Four posts hold a cabinet's sheet roof above its top frame. Each stands on the upper flat of a 38.1 mm square steel tube with 4.8 mm corner radii. The roof's underside is 58.9 mm above that flat.

The roof is 1.5 mm sheet with a 9 mm hole over each post, and it is taken off from above with an M6 x 10 screw. Allow for a fitter leaning on the roof: 1 kN down on one post, or 200 N sideways at its top. The frame is welded and powder coated, and stands indoors. 2400 a year.

Sideways load decides the section: 200 N x 58.9 mm = 11.8 N·m at the foot. Round mild steel bar of 19.05 mm takes that at about 17 MPa, and 1 kN straight down adds under 4 MPa. The bar also leaves some 4.7 mm of the tube's flat on each side for a weld all round.

Solid bar can take the thread directly, so no nut or cap is needed. The top is tapped M6, 13 mm deep, with the pilot hole 3 mm deeper. The screw reaches only 8.5 mm in, so it clamps the sheet before it runs out of thread. The bar is sawn to 58.9 mm, drilled and tapped at one end, then welded on and coated with the frame, with a plug in the thread to keep the powder out.

CAD program (CadQuery, mm):

```python
"""Roof pillar. Its top, under the roof, lies on z = 0, and its foot on the tube at z = -58.86."""

import cadquery as cq

SKIN = 1.52
TUBE = 38.1
PROUD = 1
HEIGHT = 2130
Z_HEAD = 2029
Z_TOP = Z_HEAD + SKIN + PROUD + TUBE / 2
PILLAR_D, PILLAR_L, PILLAR_TAP = 19.05, HEIGHT - SKIN - Z_TOP - TUBE / 2, 13


pillar = (
    cq.Workplane("XY")
    .circle(PILLAR_D / 2)
    .extrude(-PILLAR_L)
    .faces(">Z")
    .workplane()
    .hole(6, PILLAR_TAP)
    .faces(">Z")
    .workplane()
    .hole(5, PILLAR_TAP + 3)
)

result = pillar
```
